- Carries a small diaphragm vacuum pump low inside a welded steel bench. Four a year.
- Datum: bench centre line x = 0, front end y = 0, floor z = 0.
- Two floor rails of square tube run along y. Their inner faces are at x = ±259.2 and their tops at z = 145.8. The corner radii are 4 mm on the +x rail and 8 mm on the -x rail.
- The pump weighs 6.5 kg and stands loose on four 24 mm feet, at x = 90 and 180, y = 665 and 855.
- An upright equipment plate covers the inner face of the -x rail from y = 710 to 1,230.
- A cable tray lies over x = -240 to 10, with its underside at z = 145.8.
- Indoor use; the bench is painted after welding.

The pump needs a flat area near the +x rail, and the equipment plate bars the other rail beyond y = 710. I cut one L-shaped plate from 4.76 mm S235, which welds straight to the rails and is powder-coated with them.

The wide part covers x = 30 to 258.2 and y = 540 to 900, so all four feet stand well inside its edges. An 80 mm neck, from y = 540 to 620, reaches the -x rail and stays 90 mm clear of the equipment plate. The two corners on the inner side are rounded by 10 mm.

Set with its top at z = 141.8, the plate faces the flat of the +x rail just below the corner radius and passes 4 mm under the tray. The -x rail's corner is rounder, so the weld there fills a gap of up to 2.1 mm.

The plate is 516.4 mm wide, 2 mm less than the 518.4 mm between the rails. The full width would leave nothing for the error of a welded frame, and the plate might not go in. It is set midway, with a gap of 1 mm to the flat of each rail, which the welds fill.

Strength is no issue. Even held by the +x rail alone, 64 N at 124 mm gives 7.9 N m, or 6 MPa across the 360 mm edge. Laser cutting needs no tool, and there is nothing to bend or drill.

The model, in CadQuery:

```python
"""Backing pump shelf."""

import cadquery as cq

TUBE = 50.8
BENCH_W = 620
BAY_END = BENCH_W - 2 * TUBE
STRIP_T = 4.76
FIT_GAP = 1  # to each rail, for the error of the welded frame; the welds fill it
SHELF_W = BAY_END - 2 * FIT_GAP


def make_backing_pump_shelf():
    """Let in between the floor rails; its neck passes clear of the equipment plate. z = 0 is the shelf's top, 141.8 above the floor."""
    return (
        cq.Workplane("XY")
        .workplane(offset=-STRIP_T)
        .polyline([(-SHELF_W / 2, 540), (SHELF_W / 2, 540), (SHELF_W / 2, 900), (30, 900), (30, 620), (-SHELF_W / 2, 620)])
        .close()
        .extrude(STRIP_T)
        .edges("|Z")
        .filter(lambda e: abs(e.Center().x - 30) < 1)
        .fillet(10)
    )


result = make_backing_pump_shelf()
```
